This plug seals a glass solvent bottle and holds two lines still while a screw collar turns round it, captive, pressing down with 450 N. Heights are from the underside of the collar's flange: the flange is 2.5 mm thick, its bore 29.5 mm, widening to 30.3 mm at the underside; the room below is 35 mm across, and the glass rim, with a mouth of 25 to 30 mm, must end 3 to 9 mm down. Each port takes a steel 1/4-28 wire insert (outer thread 7.53 x 0.907 mm, 5.3 mm long) for a fitting with a 14 mm head that pulls 240 N and seals 6.4 to 8.5 mm below the top, and from underneath a hand-fitted 3.18 ± 0.03 mm tube or a 1.59 mm line right through; 20,000 a year meet hexane, THF and 1.38 bar at up to 50 °C, on bottles rated for that pressure, and 121 °C only in the autoclave, with the collar loose.

THF and hexane point to PTFE, which is turned from rod in one chucking so that seal and groove run true, then milled for the ports.

- **Seal:** a cone from 24.5 to 34 mm over 6.5 mm meets every mouth, with the rim 4.7 to 8.2 mm down at first touch. A 23 mm hollow, 5 mm deep, turns its end into a springy lip.
- **Collar:** the 34 mm shoulder carries 450 N on about 155 mm², or 2.9 MPa. Above it, a 29.2 mm groove, 2.9 mm wide, lets the flange turn. A 30 mm ridge, ramped on top and square below, keeps it on.
- **Ports:** 18.5 mm centres part the fitting heads by 4.5 mm. Flat floors lie 8.35 mm down, leaving room for the tap beyond the insert.
- **Tubes:** 3.1 mm sockets, 5 mm deep, grip the tube by 0.08 mm and end in a step that stops it. A 1.8 mm passage lets the thin line through.

CAD program (CadQuery, mm):

```python
"""Body, upright: z = 0 is the sealing cone's lower end, 8.5 mm below the underside of the collar's flange."""

import cadquery as cq

FLANGE_T = 2.5
FLANGE_BORE = 29.5  # moulded to size
BODY_D = 29
BODY_RISE = 10
TOP_CHAMFER = 0.5
RIDGE_D = 30
RIDGE_H = 1.7
RIDGE_RAMP = 0.7
SIDE_PLAY = 0.3  # of the flange in its groove, on the diameter
END_PLAY = 0.4
SHOULDER_D = 34  # passes the crests of the collar's thread
SHOULDER_T = 2
SHOULDER_CHAMFER = 0.3
CONE_TIP_D = 24.5
CONE_H = 6.5
HOLLOW_D = 23
HOLLOW_H = 5
HOLLOW_R = 0.4
PORT_SPACING = 18.5
PORT_PITCH = 0.907
PORT_DEPTH = 8.35
MOUTH_D = 7.7
INSERT_D = 7.53  # 1/4-28 STI thread
INSERT_DRILL_D = 6.6
INSERT_SUNK = 0.25
INSERT_TURNS = 5  # as fitted, so that the last coil lies in full thread
TAP_LEAD = 1.5  # pitches of unfinished thread that the bottoming tap leaves
WIRE_W = 0.8
PASSAGE_D = 1.8
SOCKET_D = 3.1  # reamed
SOCKET_DEPTH = 5
SOCKET_MOUTH_D = 3.7
SOCKET_MOUTH_ANGLE = 60
PILOT_D = 2.7  # the tube's end seats on the step down to this hole
PILOT_DEPTH = 5.5
JOURNAL_D = FLANGE_BORE - SIDE_PLAY
SHOULDER_Z = CONE_H + SHOULDER_T
RIDGE_Z = SHOULDER_Z + FLANGE_T + END_PLAY
BODY_H = SHOULDER_Z + FLANGE_T + BODY_RISE
INSERT_L = INSERT_TURNS * PORT_PITCH + WIRE_W
INSERT_TAP_DEPTH = INSERT_SUNK + INSERT_L + TAP_LEAD * PORT_PITCH
PORTS = [(-PORT_SPACING / 2, 0), (PORT_SPACING / 2, 0)]

# from below: hollow sealing cone, thrust shoulder, groove for the flange, retaining ridge, head
body = (
    cq.Workplane("XZ")
    .moveTo(0, HOLLOW_H)
    .lineTo(HOLLOW_D / 2 - HOLLOW_R, HOLLOW_H)
    .tangentArcPoint((HOLLOW_R, -HOLLOW_R))
    .lineTo(HOLLOW_D / 2, 0)
    .lineTo(CONE_TIP_D / 2, 0)
    .lineTo(SHOULDER_D / 2, CONE_H)
    .lineTo(SHOULDER_D / 2, SHOULDER_Z - SHOULDER_CHAMFER)
    .lineTo(SHOULDER_D / 2 - SHOULDER_CHAMFER, SHOULDER_Z)
    .lineTo(JOURNAL_D / 2, SHOULDER_Z)
    .lineTo(JOURNAL_D / 2, RIDGE_Z)
    .lineTo(RIDGE_D / 2, RIDGE_Z)
    .lineTo(RIDGE_D / 2, RIDGE_Z + RIDGE_H)
    .lineTo(BODY_D / 2, RIDGE_Z + RIDGE_H + RIDGE_RAMP)
    .lineTo(BODY_D / 2, BODY_H)
    .lineTo(0, BODY_H)
    .close()
    .revolve(360, (0, 0, 0), (0, 1, 0))
    .faces(">Z")
    .edges()
    .chamfer(TOP_CHAMFER)
)

# ports and passages
body = (
    body.faces(">Z")
    .workplane()
    .pushPoints(PORTS)
    .cskHole(INSERT_D, MOUTH_D, 90, INSERT_TAP_DEPTH)
    .pushPoints(PORTS)
    .hole(INSERT_DRILL_D, PORT_DEPTH)
    .pushPoints(PORTS)
    .hole(PASSAGE_D)
)

# tube sockets in the roof of the hollow
body = (
    body.faces("<Z")
    .workplane(offset=-HOLLOW_H)
    .pushPoints(PORTS)
    .cskHole(SOCKET_D, SOCKET_MOUTH_D, SOCKET_MOUTH_ANGLE, SOCKET_DEPTH)
    .pushPoints(PORTS)
    .hole(PILOT_D, PILOT_DEPTH)
)

result = body
```
